Dirt must be kept out of the greased mechanism at the front of a three-jaw gripper, and the mechanism must be easy to reach for new grease. Measured from the floor of a recess 0.5 mm deep, shaped as a triangle with sides 11.3 mm from the centre and 5.3 mm corner radii, the fingers pass 1.53 mm up; three M2 threads, 4.5 mm deep, lie on a 27.6 mm circle at 60, 180 and 300°, toward the corners. Jaws 8 mm wide stand up through the front at 0, 120 and 240°, starting 8.9 mm from the centre when closed and moving 4 mm outward, each with a solid lower ledge inside that, which starts 4.3 mm from the centre when closed and lies 0.17 mm below the recess floor. It bears no load, and 1,000 a year are wanted.

A flat lid with three screws does the job, and laser-cut DC01 sheet needs no tool at this volume. Blackening protects it a little in dry use.

The thickness has two limits. A countersunk M2 head is 1 mm deep and must not stand proud, and the fingers pass at 1.53 mm. At 1.21 mm the heads lie flush and the fingers clear the plate by about 0.3 mm.

The outline follows the recess with a 0.3 mm gap, so the recess locates the plate before the screws go in. Each side has a notch 8.6 mm wide that starts 8.6 mm from the centre. That leaves 0.3 mm round the closed jaw, and the jaw's ledge covers the notch from below as it moves out. The notch corners have a 0.4 mm radius. The gap round the plate also takes up small errors between threads and recess.

CAD program (build123d, mm):

```python
"""Cover plate."""

import math
from build123d import *

BODY_D = 51.5
BODY_R = BODY_D / 2
JAW_ANGLES = (0, 120, 240)
MOUNT_ANGLES = (60, 180, 300)
COVER_T = 1.21
COVER_FLAT_R, COVER_CORNER = 11, 5
COVER_JAW_GAP, COVER_NOTCH_CORNER = 0.3, 0.4
COVER_SCREW_PCD = 27.6
M2_CLEAR, COVER_SINK_D = 2.4, 4
NECK_W = 8
FACE_START = 8.9
DOWN = (Align.CENTER, Align.CENTER, Align.MAX)


def polar(r, angle, aside=0):
    """The point r out along that angle, and so far to its left."""
    c, s = math.cos(math.radians(angle)), math.sin(math.radians(angle))
    return r * c - aside * s, r * s + aside * c


def on_circle(pcd, angles, z=0):
    return [(*polar(pcd / 2, angle), z) for angle in angles]


def countersunk(d):
    """A 90 degree countersink, at each current location."""
    Cone(0, d / 2, d / 2, align=DOWN, mode=Mode.SUBTRACT)


def cover_outline(gap=0):
    with BuildSketch(mode=Mode.PRIVATE) as outline:
        RegularPolygon(COVER_FLAT_R + gap, 3, major_radius=False, rotation=MOUNT_ANGLES[0])
        fillet(outline.vertices(), COVER_CORNER + gap)
    return outline.sketch


with BuildPart() as cover:
    with BuildSketch() as plan:
        add(cover_outline())
        with PolarLocations(FACE_START - COVER_JAW_GAP, len(JAW_ANGLES)):
            Rectangle(BODY_R, NECK_W + 2 * COVER_JAW_GAP, align=(Align.MIN, Align.CENTER), mode=Mode.SUBTRACT)
        fillet(plan.vertices().sort_by_distance((0, 0, 0))[: 4 * len(JAW_ANGLES)], COVER_NOTCH_CORNER)
    extrude(amount=COVER_T)
    with Locations(*on_circle(COVER_SCREW_PCD, MOUNT_ANGLES, COVER_T)):
        Hole(M2_CLEAR / 2)
        countersunk(COVER_SINK_D)

result = cover.part
```
